We need 1,200 collars a year for the heads of outdoor porcelain bushings. The collar lets a terminal cap be screwed down on the porcelain.

The datum is the porcelain's ground top end. The porcelain is 160 mm in diameter and plain for its top 100 mm. Poured Portland cement joins it to the collar. The cap is 254 mm across and lies on the datum. Its six M10 screws sit on a 216 mm circle and reach 18 mm below the datum. The cap's O-ring seals on the porcelain itself, out to a diameter of 133 mm.

Gas at 0.6 MPa lifts the cap, and the line may pull 1,250 N sideways, 102 mm above the datum. The porcelain below the collar is the insulation, so cover as little of it as you can. Rain, dust, -20 to +40 °C.

The gas load is 0.6 x π x 66.5² = 8.3 kN. It passes from the cap's screws through this flange and the cement into the porcelain. With the line's pull, the worst screw sees about 1.8 kN: 8,340/6 from the gas and 2 x 127.5/(6 x 0.108) from the bending.

At 1,200 a year a pattern pays, so I sand cast the ring in aluminium A356 and turn it all over.

- **Bore 176 mm:** this leaves 8 mm of cement all round. Two grooves, 12 mm wide and 2 mm deep, key the cement to the flange. The porcelain's plain side has no such key, and a smooth glaze could let the collar slip off under gas, so I ask the porcelain's designer for grit of 1 to 2 mm, fired onto its side over the top 60 mm. The 8 mm of cement has room for it. Wet Portland cement also attacks bare aluminium, so the bore and its grooves are painted with bitumen before the cement is poured.
- **Height 60 mm:** on the porcelain, its smaller face, the cement then carries 8,300/(π x 160 x 60) = 0.28 MPa from the gas. The line's pull, 132 mm above the collar's middle, adds at most 165,000/(π x 80² x 60) = 0.14 MPa. About 0.4 MPa in all is still low for cement on grit, and little porcelain is covered.
- **Rim:** 250 mm across for the top 36 mm, which holds the M10 holes, 23 mm deep. Below that it narrows to 212 mm, since no screw reaches there.
- **Joint face:** it lies flush with the porcelain's end. It needs no O-ring groove, because the seal lies on the porcelain.

The model, in build123d:

```python
"""Top flange."""

from math import acos, sin, tan
from build123d import *

HEAD_R = 80
CEMENT = 8
TOP_KEYS = (12, 36)
CEMENT_KEY_W = 12
CEMENT_KEY_D = 2
CAP_R = 127
CAP_CIRCLE = 108
CAP_SCREWS = 6
TOP_FLANGE_H = 60
HERE = Pos()
CUT = Mode.SUBTRACT


def corner_arc(before, corner, after):
    """Start, middle and end of a corner's radius; a chamfer is two points, and a sharp corner one."""
    p = Vector(*corner[:2])
    if len(corner) < 3:
        return [p]
    a, b = (Vector(*before[:2]) - p).normalized(), (Vector(*after[:2]) - p).normalized()
    half, r = acos(a.dot(b)) / 2, corner[2]
    if r < 0:
        return [p - a * r, p - b * r]
    return [p + a * (r / tan(half)), p + (a + b).normalized() * (r / sin(half) - r), p + b * (r / tan(half))]


def outline(points, plane=Plane.XY):
    """A closed sketch through corners (u, v), (u, v, radius) or (u, v, -chamfer)."""
    if sum(a[0] * b[1] - b[0] * a[1] for a, b in zip(points, [*points[1:], points[0]])) < 0:
        points = points[::-1]
    arcs = [corner_arc(points[k - 2], points[k - 1], points[k]) for k in range(len(points))]
    edges = []
    for arc, following in zip(arcs, [*arcs[1:], arcs[0]]):
        edges += [Edge.make_three_point_arc(*arc)] if len(arc) == 3 else [Edge.make_line(*arc)] if len(arc) == 2 else []
        edges += [Edge.make_line(arc[-1], following[0])] if (arc[-1] - following[0]).length > 1e-6 else []
    with BuildSketch(plane) as sketch:
        add(Face(Wire(edges)))
    return sketch.sketch


def circle(n, r, start=0, z=0, on=HERE):
    """n places evenly on a bolt circle."""
    return [on * Rot(0, 0, start + 360 * k / n) * Pos(r, 0, z) for k in range(n)]


def turn(points, on=HERE, mode=Mode.ADD):
    """Revolves a section of (r, z) corners about the z of a place."""
    revolve(on * outline(points, Plane.XZ), Axis.Z.located(on), mode=mode)


def boss(d, z0, z1, places=(HERE,), mode=Mode.ADD):
    with Locations(*[p * Pos(0, 0, (z0 + z1) / 2) for p in places]):
        Cylinder(d / 2, abs(z1 - z0), mode=mode)


def drill(d, z0, z1, places=(HERE,)):
    boss(d, z0, z1, places, CUT)


def keyed_bore(r, z0, z1, keys):
    """The line along which a flange meets its cement."""
    steps = [(0, 0), (CEMENT_KEY_D, 0), (CEMENT_KEY_D, CEMENT_KEY_W), (0, CEMENT_KEY_W)]
    return [(r, z0), *[(r + dr, z0 + z + dz) for z in keys for dr, dz in steps], (r, z1)]


with BuildPart() as piece:
    # The bore and its grooves are painted with bitumen before the cement is poured.
    turn([*keyed_bore(HEAD_R + CEMENT, -TOP_FLANGE_H, 0, TOP_KEYS), (CAP_R - 2, 0), (CAP_R - 2, -36, 8), (HEAD_R + 26, -TOP_FLANGE_H, 6)])
    drill(10, -23, 0, circle(CAP_SCREWS, CAP_CIRCLE, 30))

result = piece.part
```
